- Connects a 250 A breaker's upper line terminal to a pair of plug-in jaws at the back of a withdrawable drawer.
- Datum: breaker shaft axis for x (right) and z (up); the terminals' face is y = 0, back is positive.
- Terminal: M8 at x -72, z 35, in a pocket 24 square.
- Jaws: they sit either side of a 5 mm tongue at x -127, z 0. Pegs of 6 mm locate them at y = 220; stop pegs at y = 250 must find the tongue too.
- The live blade's edge is at y = 264.
- Plug floor: y 204 to 206.9, with a slot of 5.4 x 26.6. As the drawer is pulled out, greased jaws drag the link back with about 12 N, which this floor must take.
- The middle pole's link, 20 high, runs at x -127, z 0 as far as y = 108.5, then turns right. Keep 14 mm from it.
- Short-circuit current flows only until the breaker opens.
- 1200 a year, indoors.

Terminal and jaws differ in all three directions, yet one bend is enough. The 35 mm step down is cut into the flat blank, from 5 mm half-hard copper plate, instead of being bent on edge.

The strip is 20 x 5 mm: 250 / 100 = 2.5 A/mm². It leaves the terminal to the left, turns back at x = -127 and runs straight to the jaws. The step starts only at y = 123, behind the place where the middle pole's link turns away. Until then the two lie one above the other with 15 mm between them.

At the plug the strip widens to 30 and then narrows to a 26 mm tongue. The shoulders bear on the plug's floor, so the jaws' drag doesn't pull on the breaker's terminal. Bare ends 0.2 mm short of the floor, with 0.25 mm of epoxy to fill that, would have only 0.05 mm to spare. Bends scatter by about 0.3 mm, and 12 N moves the shoulders by only some 0.05 mm, so a link that came out short would leave the drag to the terminal.

The leg is therefore 0.4 mm longer than that. Until the plug is fitted, the bare ends lie at y = 204.2 and the coated ones at 204.2 + 0.25 = 204.45. As the plug is screwed on, its floor presses them forward, by 0.15 mm on the shortest links and 0.75 mm on the longest. Even if the plug didn't give, that would take no more than about 0.75 / 0.05 x 12 = 180 N. On the 55 mm from the terminal's screw to the leg it makes 180 x 55 / 83 = 119 MPa. The 35 mm step lets it twist that piece too, with 180 x 35 / 141 = 45 MPa of shear. Together that is like 142 MPa, and half-hard copper bears 180. The terminal has to hold against this steady press, which is more than the drag. Its M8 screw, tightened to 15 N m, clamps the link with about 15 / (0.2 x 0.008) = 9400 N. The strip ends 10 mm beyond the screw, so the press takes 180 x (55 + 10) / 10 = 1170 N of that, and the joint stays tight. Check the first links for a gap there with the plug screwed on, and correct the bend if there is one. With the link pressed home, the tongue ends at y = 260: past the stop pegs, and 4 mm short of the live blade. One hole of 6.4 takes both jaws' pegs and lets them float. It is set back by the same 0.4 mm, or it would stand 0.45 mm ahead of the pegs, which have 0.2 mm of play.

The link is tinned, then epoxy coated between its contact faces, 0.25 mm thick and over the shoulders' ends; the tongue stays bare.

The part in build123d (millimetres):

```python
"""Short line link L1. The brief's datum lies at x = 237, y = 191, z = 100 here; the axes point the same way."""

from math import radians, sin, tan
from build123d import *

W = 1000
DROP_X = 220
DROP_PITCH = 110
PLUG_Z = 100
SHAFT_X = 237
TRAY_BACK = 375
LINK_T, LINK_BEND, CROSS_Y, LINK_SHOULDER, TONGUE = 5, 7.5, 297, 30, (26, 40)  # the tongue's width, and its reach past the jaws' pegs
JAW_Y = 411
JAW_HEEL = -13
JAW_PEG = (6, 1.2)
LINK_PRESS = 0.4  # the leg is so much longer than its place, and the plug's floor presses it forward
SHROUD_FLOOR = (20, JAW_Y + JAW_HEEL - TRAY_BACK - 0.1)
CUT, KEEP = Mode.SUBTRACT, Mode.INTERSECT
BOTH = (-1, 1)


class SHORT:
    """The 250 A drawer and its breaker."""
    pitch, shaft_z = 200, 100
    base_y, pad, poles = 215, 24, 35
    stud_x, stud, link_w, run_x = 72, 8, 20, 110


def outline(*corners):
    """A face through corners (u, v) or (u, v, radius)."""
    points, ends, edges = [Vector(c[:2]) for c in corners], [], []
    for k, corner in enumerate(corners):
        here, r = points[k], corner[2] if len(corner) > 2 else 0
        back, on = (points[k - 1] - here).normalized(), (points[(k + 1) % len(points)] - here).normalized()
        half = radians(back.get_angle(on)) / 2
        ends.append((here + back * r / tan(half), here + on * r / tan(half)))
        if r:
            edges.append(Edge.make_three_point_arc(ends[k][0], here + (back + on).normalized() * (r / sin(half) - r), ends[k][1]))
    edges += [Edge.make_line(a[1], b[0]) for a, b in zip(ends, ends[1:] + ends[:1]) if (a[1] - b[0]).length > 1e-5]
    face = Face(Wire.combine(edges, tol=1e-4)[0])
    return face if face.normal_at().Z > 0 else -face


def folded(path, t, side=1, r=None):
    """The section of a strip of thickness t bent along a path; the metal lies to its left (1), its right (-1) or astride it (0)."""
    points, r = [Vector(p) for p in path], r or t
    ways = [(b - a).normalized() for a, b in zip(points, points[1:])]
    left, right = [], []
    for point, before, after in zip(points, ways[:1] + ways, ways + ways[-1:]):
        mitre, turn = Vector(0, 0, 1).cross(before + after) / (1 + before.dot(after)), round(before.cross(after).Z, 6)
        for edge, sign in ((left, 1), (right, -1)):
            at = point + mitre * t * (side + sign) / 2
            edge.append((at.X, at.Y, 0 if not turn else r if turn * sign > 0 else r + t))
    return outline(*right, *left[::-1])


def discs(d, points=((0, 0),)):
    return [Pos(u, v) * Face(Wire.make_circle(d / 2)) for u, v in points]


def on_x(x, *faces):
    """Faces drawn in (y, z), on the plane at x, facing +x."""
    return Sketch([Plane.YZ.offset(x) * f for f in faces])


def on_y(y, *faces):
    """Faces drawn in (x, z), on the plane at y, facing +y."""
    return Sketch([Plane((0, y, 0), (1, 0, 0), (0, 1, 0)) * upward(f.mirror(Plane.XZ)) for f in faces])


def on_z(z, *faces):
    """Faces drawn in (x, y), on the plane at z, facing +z."""
    return Sketch([Plane.XY.offset(z) * f for f in faces])


def upward(face):
    return face if face.normal_at().Z > 0 else -face


def power_link(size, phase, plan, step_y):
    """A flat link from a pole of the breaker to a pair of jaws: bent to the plan, and stepped on edge to the plugs' level.
    Its tongue passes the floor of the plug, on which its coated shoulders are pressed, and bear as the drawer is drawn. Drawn free, before the plug is fitted."""
    z, shoulder, end, half = size.shaft_z + (1 - phase) * size.poles, TRAY_BACK + SHROUD_FLOOR[0] - 0.2 + LINK_PRESS, JAW_Y + TONGUE[1] + LINK_PRESS, TONGUE[0] / 2
    level = [(0, z), (step_y, z), (step_y + 42, PLUG_Z), (TRAY_BACK, PLUG_Z)] if z != PLUG_Z else [(0, z), (TRAY_BACK, z)]
    edge = [(TRAY_BACK, size.link_w / 2), (shoulder - 10, LINK_SHOULDER / 2), (shoulder, LINK_SHOULDER / 2), (shoulder, half), (end - 2, half), (end, half - 2)]
    tongue = outline(*[(y, PLUG_Z + s * v) for s in BOTH for y, v in edge[::s]])
    way = 1 if plan[0][0] > SHAFT_X else -1
    with BuildPart() as link:
        extrude(on_z(0, folded([(SHAFT_X + way * (size.stud_x - size.link_w / 2), plan[0][1]), *plan, (plan[-1][0], end)], LINK_T, 0, LINK_BEND)), size.pitch)
        extrude(on_x(0, *(folded(level, size.link_w, 0, 3) + tongue).faces()), W, mode=KEEP)
        extrude(on_y(plan[0][1], *discs(size.stud + 1, [(SHAFT_X + way * size.stud_x, z)])), LINK_T, both=True, mode=CUT)
        extrude(on_x(plan[-1][0], *discs(JAW_PEG[0] + 0.4, [(JAW_Y + LINK_PRESS, PLUG_Z)])), LINK_T, both=True, mode=CUT)
    return link.part


def pad_y(size):
    return size.base_y - size.pad - LINK_T / 2


size = SHORT
phase = 0

x = DROP_X + (phase - 1) * DROP_PITCH

result = power_link(size, phase, [(size.run_x, pad_y(size))] + ([(size.run_x, CROSS_Y), (x, CROSS_Y)] if x != size.run_x else []), CROSS_Y + 22)
```
